- Needed: 200,000 a year, to close the body of a folding mini quadcopter from above.
- Datum in mm: body centre in plan, ground at z = 0, tail toward +y.
- Lower shell: 28.6 square outside, 26.5 inside, seam at z 19.9. Round lugs of radius 4.7 at x, y = ±17.6 carry ⌀3.3 pivot stubs up to z 16.8. Screws 1.4 × 8 come up through them to z 20.
- Arms turn on those axes, with round ends of radius 3.5, bore ⌀3.5, top face z 19.7. Two motor leads rise beside each pivot and run inward to the board.
- Power button: ⌀6 at (0, 10.5), with ears 7.6 × 2 whose top is at z 23.8.
- Lamp window: ⌀4.8 at (0, −4.2), flange ⌀6.4 with its top at z 24.1.
- Camera panel: 15 wide, top z 22.15, face y −16.2.
- Foam pad: 4 square at (5.9, 0), top z 23.55.
- Flight board: 24.6 square, top z 19.3.
- Blades sweep over the lugs above z 25.8.
- Load: 10 N up on an arm, 13.2 from its pivot.

The lid also has to complete four hinges, so it is moulded in ABS with a post under each lug. The posts continue the pivots down to z 16.8, where they meet the stubs. Each has a lead-in and a pilot hole 4.1 mm deep, so the pivot screws are the only fasteners the lid needs.

An arm pushed up by 10 N levers on its lug with about 10 × (13.2 + 3.5) / (4.7 + 3.5) = 20 N, and that screw carries at least as much. The lugs are hollow and open inward through the necks, which gives the motor leads a covered way to the board.

The roof is 1.0 to 1.6 mm thick, up to 1.9 mm over the foam pad and 2.0 mm round the button, and crowned to a 110 mm radius. Eight ribs reach 0.5 mm below the seam and locate the lid inside the lower walls. A raised boss surrounds the button, with a slot that keys its ears and leaves 0.3 mm above them, so the lid never holds the switch down. A hood at the front covers the camera panel's top edge.

The model, in build123d:

```python
"""Top shell."""

import math
from functools import cache
from build123d import *

HINGE = 17.6  # fold axes, from both centre planes
HINGE_R = HINGE * math.sqrt(2)
CORNERS = (45, 135, 225, 315)
WALL = 1.05
DRAFT = 0.6
PLAY = 0.1
BODY = 28.6
INSIDE = 26.5
SEAM_Z = 19.9
LUG_R = 4.7
NECK_L = 12
NECK_INSIDE = 3.8
PIVOT_D = 3.3
STUB_TOP = 16.8
LEAD_IN = 0.3
PILOT_D = 1.1
PILOT_DEPTH = 4.1
CROWN_Z, CROWN_R = 24.9, 110
ROOF = 1
SKIRT_DRAFT, SKIRT_CHAMFER = 6, 0.6
WAIST_R = 5.4
LUG_ROOM_R, LUG_ROOM_BACK = 3, 0.4
LUG_FACET, LUG_FACET_ANGLE = 2.8, 30
LUG_RIB_L, LUG_RIB_W, LUG_RIB_H = 5.2, 1, 0.3
PANEL_W, PANEL_L, PANEL_H, PANEL_R = 24.8, 24, 0.6, 2.8
PANEL_FRONT_R, PANEL_REAR_R = 6.1, 6.3
TONGUE_R, TONGUE_H, TONGUE_FLARE = 4.8, 0.55, -8.5
WINDOW_Y, WINDOW_D, WINDOW_TOP = -4.2, 4.8, 25.35
WINDOW_SEAT, WINDOW_FLANGE = 24.1, 6.4
BUTTON_Y = 10.5
BUTTON_D = 6
BUTTON_BOSS_R, BUTTON_BOSS_TOP, BUTTON_BOSS_END = 5.2, 25.1, 14.7
EAR_SPAN, EAR_W, EAR_TOP = 7.6, 2, 23.8
BUTTON_FLOAT = 0.3  # over the ears, so that the shell never holds the switch down
TAB_AT, TAB_Z, TAB_TOP = 9.3, 19.4, 22.9  # ribs that locate the shells
NOSE_W = 15
NOSE_Y = -16.2
NOSE_TOP = 22.3
NOSE_R = 1.3
BOARD = 24.6
BAROMETER_AT = (5.9, 0)
PAD = 4
PAD_R = 0.5
PAD_SEAT = 23.55
BOTTOM = (Align.CENTER, Align.CENTER, Align.MIN)


def lean(height, angle=DRAFT):
    return abs(height) * math.tan(math.radians(angle))


def extrude_drafted(plan, wide, narrow, angle=DRAFT, on=Plane.XY, mode=Mode.ADD):
    """Extrudes each face of the plan from the level wide to the level narrow, with draft."""
    for face in plan.faces():
        end = Face(face.outer_wire().offset_2d(-lean(narrow - wide, angle), kind=Kind.INTERSECTION))
        loft([on.offset(wide) * face, on.offset(narrow) * end], ruled=True, mode=mode)


def peg(d, wide, narrow, at=(0, 0), angle=DRAFT, mode=Mode.ADD):
    """A round post or core pin that has the diameter d at the level wide."""
    radii = (d / 2, d / 2 - lean(narrow - wide, angle))
    with Locations((*at, min(wide, narrow))):
        Cone(*(radii if wide < narrow else radii[::-1]), abs(narrow - wide), align=BOTTOM, mode=mode)


def rectangle(x0, x1, y0, y1, r=0):
    with BuildSketch() as plan:
        with Locations(((x0 + x1) / 2, (y0 + y1) / 2)):
            RectangleRounded(abs(x1 - x0), abs(y1 - y0), r) if r else Rectangle(abs(x1 - x0), abs(y1 - y0))
    return plan.sketch


def bar(x0, x1, width):
    return rectangle(x0, x1, -width / 2, width / 2)


def square(side, r=0):
    return rectangle(-side / 2, side / 2, -side / 2, side / 2, r)


def polar(r, angle):
    return Vector(r, 0).rotate(Axis.Z, angle)


def hinges():
    return PolarLocations(HINGE_R, 4, CORNERS[0])


def edges_at(part, z):
    return [e for e in part.edges() if abs(e.bounding_box().min.Z - z) < 0.001 and abs(e.bounding_box().max.Z - z) < 0.001]


def pivot(end, play=0.0, at=(0, 0), mode=Mode.ADD):
    """One half of the pivot or of its bore; all are narrowest where the lower shell's stub meets the top shell's post."""
    peg(PIVOT_D + play + 2 * lean(end - STUB_TOP), end, STUB_TOP, at, mode=mode)


def crown(rise):
    """The ball whose cap is the top face, raised by rise."""
    with Locations((0, 0, CROWN_Z - CROWN_R)):
        Sphere(CROWN_R + rise, rotation=(0, 90, 0), mode=Mode.INTERSECT)


def top_plan():
    """The square body flows through a waist into each round lug."""
    reach = BODY / 2 + WAIST_R
    centre = Vector(HINGE - math.sqrt((LUG_R + WAIST_R) ** 2 - (reach - HINGE) ** 2), reach)
    waist = centre + (Vector(HINGE, HINGE) - centre).normalized() * WAIST_R
    run = (Vector(BODY / 2, -centre.X), Vector(BODY / 2, centre.X), Vector(waist.Y, waist.X), polar(HINGE_R + LUG_R, 45), waist, Vector(centre.X, BODY / 2))
    with BuildSketch() as plan:
        with BuildLine():
            for turn in range(0, 360, 90):
                p = [point.rotate(Axis.Z, turn) for point in run]
                Line(p[0], p[1])
                RadiusArc(p[1], p[2], WAIST_R)
                ThreePointArc(p[2], p[3], p[4])
                RadiusArc(p[4], p[5], WAIST_R)
        make_face()
    return plan.sketch


def panel_plan():
    """The H-shaped panel, notched for the tongue and the button."""
    with BuildSketch() as plan:
        Rectangle(PANEL_W, PANEL_L)
        with Locations((0, WINDOW_Y - PANEL_L / 2)):
            SlotCenterToCenter(PANEL_L, 2 * PANEL_FRONT_R, rotation=90, mode=Mode.SUBTRACT)
        with Locations((0, PANEL_L / 2 - 0.4)):
            Circle(PANEL_REAR_R, mode=Mode.SUBTRACT)
        fillet([v for v in plan.vertices() if abs(abs(v.Y) - PANEL_L / 2) < 0.001], PANEL_R)
    return plan.sketch


def tongue_plan():
    """The raised tongue widens from the lamp window to the hood over the nose."""
    side = ((TONGUE_R, WINDOW_Y), (TONGUE_R, TONGUE_FLARE), (NOSE_W / 2, -BODY / 2 + 1), (NOSE_W / 2, NOSE_Y))
    with BuildSketch() as plan:
        with BuildLine():
            Polyline(*side, *((-x, y) for x, y in side[::-1]))
            ThreePointArc((-TONGUE_R, WINDOW_Y), (0, WINDOW_Y + TONGUE_R), side[0])
        make_face()
        for (_, y), r in zip(side[1:], (6, 2, NOSE_R)):
            fillet([v for v in plan.vertices() if abs(v.Y - y) < 0.001], r)
    return plan.sketch


def raised(plan, base, rise, edge):
    """A pad that follows the crown, with a round edge."""
    with BuildPart() as pad:
        extrude_drafted(plan, base, CROWN_Z + 2, 1)
        crown(rise)
        fillet(pad.faces().filter_by(GeomType.SPHERE).edges(), edge)
    return pad.part


@cache
def button_boss():
    with BuildPart() as boss:
        with BuildSketch(mode=Mode.PRIVATE) as plan:
            with Locations((0, BUTTON_Y + BUTTON_BOSS_R)):
                SlotCenterToCenter(2 * BUTTON_BOSS_R, 2 * BUTTON_BOSS_R, rotation=90)
            add(square(2 * BUTTON_BOSS_END), mode=Mode.INTERSECT)
            fillet(plan.vertices().group_by(Axis.Y)[-1], 1.3)
        extrude_drafted(plan.sketch, SEAM_Z, BUTTON_BOSS_TOP, 1)
        fillet(edges_at(boss.part, BUTTON_BOSS_TOP), 0.8)
    return boss.part


@cache
def lug_rib():
    with BuildPart() as rib:
        with BuildSketch(mode=Mode.PRIVATE) as plan:
            SlotOverall(LUG_RIB_L, LUG_RIB_W + 0.6)
        extrude_drafted(Pos(HINGE_R) * plan.sketch, SEAM_Z + 1, CROWN_Z - 1, 10)
        crown(LUG_RIB_H)
    return rib.part


@cache
def top_room():
    """All that is cored out of the top shell from below."""
    with BuildPart() as room:
        with BuildSketch(mode=Mode.PRIVATE) as plan:
            add(square(INSIDE - 2 * PLAY))
            with hinges():
                add(bar(-NECK_L, 0, NECK_INSIDE - 2 * PLAY))
                with Locations((-LUG_ROOM_BACK, 0)):
                    Circle(LUG_ROOM_R)
        extrude_drafted(plan.sketch, SEAM_Z, CROWN_Z, SKIRT_DRAFT)
        crown(-ROOF)
        half = NOSE_W / 2 + PLAY
        extrude_drafted(rectangle(-half, half, NOSE_Y - 1, -INSIDE / 2 + 1), SEAM_Z, NOSE_TOP)
        extrude_drafted(rectangle(WALL + PLAY - half, half - WALL - PLAY, NOSE_Y + WALL, -INSIDE / 2 + 1), NOSE_TOP, NOSE_TOP + 0.8)
        peg(BUTTON_D + 0.4, SEAM_Z, BUTTON_BOSS_TOP, (0, BUTTON_Y))
        extrude_drafted(Pos(0, BUTTON_Y) * bar(-EAR_SPAN / 2 - 0.2, EAR_SPAN / 2 + 0.2, EAR_W + 0.4), SEAM_Z, EAR_TOP + BUTTON_FLOAT)
        peg(WINDOW_FLANGE + 0.3, WINDOW_SEAT - 1, WINDOW_SEAT, (0, WINDOW_Y))
        peg(WINDOW_D + 0.12, WINDOW_SEAT, WINDOW_TOP + 0.3, (0, WINDOW_Y))
    return room.part


@cache
def make_top_shell():
    with BuildPart() as shell:
        extrude_drafted(top_plan(), SEAM_Z, CROWN_Z + 0.5, SKIRT_DRAFT)
        crown(0)
        chamfer(shell.faces().filter_by(GeomType.SPHERE).edges(), SKIRT_CHAMFER)
        with PolarLocations(0, 4, CORNERS[0]):
            add(lug_rib())
            with Locations(Location((HINGE_R + LUG_FACET, 0, CROWN_Z - (HINGE_R + LUG_FACET) ** 2 / (2 * CROWN_R)), (0, LUG_FACET_ANGLE, 0))):
                Box(LUG_R, 2 * LUG_R, 2, align=BOTTOM, mode=Mode.SUBTRACT)
        add(raised(panel_plan(), NOSE_TOP, PANEL_H, 0.8))
        add(raised(tongue_plan(), NOSE_TOP, TONGUE_H, 1.1))
        add(button_boss())
        add(top_room(), mode=Mode.SUBTRACT)
        extrude_drafted(Pos(BAROMETER_AT) * square(PAD + 0.2, PAD_R), PAD_SEAT + 0.5, PAD_SEAT, 5)  # flat seat for the foam
        for corner in CORNERS:  # pivot posts
            at = tuple(polar(HINGE_R, corner))[:2]
            pivot(SEAM_Z + 1.6, at=at)
            peg(PILOT_D + 0.04, STUB_TOP, STUB_TOP + PILOT_DEPTH, at, mode=Mode.SUBTRACT)
        chamfer([e for e in edges_at(shell.part, STUB_TOP) if e.radius > PILOT_D], LEAD_IN)
        for turn in range(0, 360, 90):
            for y in (-TAB_AT, TAB_AT):
                extrude_drafted(Rot(0, 0, turn) * Pos(0, y) * bar(BOARD / 2, INSIDE / 2 - 0.04, WALL), TAB_TOP, TAB_Z)
    return shell.part


result = make_top_shell()
```
